Plain bearing for the inner end of a gear shaft in a servo. Take the floor of its blind seat, in an aluminium case, as zero.

The seat is 2 mm deep and reamed to 3.5 mm, except for the lowest 0.5 mm, which is 3.4. The shaft's journal is ground to 2.468 mm. It ends 0.15 above the floor, with a 0.15 chamfer. Another gear, loose on the same shaft, has a collar of 3.3 mm that stands in the seat's mouth and must rest on this part at 1.6 mm.

The shaft turns at up to 296 rpm, and the loose gear at up to 5,333. All are spur gears, which give no end thrust. Radial load is 160 N in a stall of two seconds at most, and about 40 N in steady work. Grease is put in once, at assembly. Yearly need: 3,000.

In the bore, slow turning, high pressure and one greasing suit phosphor bronze. The journal bears over 1.15 mm, so a stall gives 160 / (2.5 x 1.15) = 56 MPa, and steady work 14.

The bush is turned to 3.518 outside, a light press in the reamed part of the seat. Its lowest 0.5 is cut down to 3.218 and stands free where the seat is narrow. Above it, a short cone leads the bush into the press.

The bore is reamed to 2.5. The press closes it by roughly 0.012, which leaves about 0.02 of play on the journal. A 0.15 lead-in at the open end guides the shaft when it is dropped in blind.

At 1.6 long, its flat end is the rest for the loose gear's collar. The collar's rim rubs there at up to 3.14 x 3.3 x 5,333 / 60 = 920 mm/s, but under little more than the gears' weight, which greased bronze bears.

CAD program (OpenSCAD, mm):

```openscad
// Deck bush.

$fn = 96;

SMALL_EDGE = 0.15;  // lead-ins of the bore and the seat
LIGHT_PRESS = 0.018;
DECK_BUSH_BORE = 2.5;
DECK_BUSH_D = 3.5;
DECK_BUSH_LENGTH = 1.6;
REAM_SHORT = 0.5;

// Pilot, lead-in and seat, around a bore with a lead-in at the top.
module bush_section(bore, d, length) {
    seat_r = (d + LIGHT_PRESS) / 2;
    bore_r = bore / 2;
    polygon([
        [bore_r, 0],
        [seat_r - SMALL_EDGE, 0],
        [seat_r - SMALL_EDGE, REAM_SHORT],
        [seat_r, REAM_SHORT + SMALL_EDGE],
        [seat_r, length],
        [bore_r + SMALL_EDGE, length],
        [bore_r, length - SMALL_EDGE]
    ]);
}

rotate_extrude()
    bush_section(DECK_BUSH_BORE, DECK_BUSH_D, DECK_BUSH_LENGTH);
```
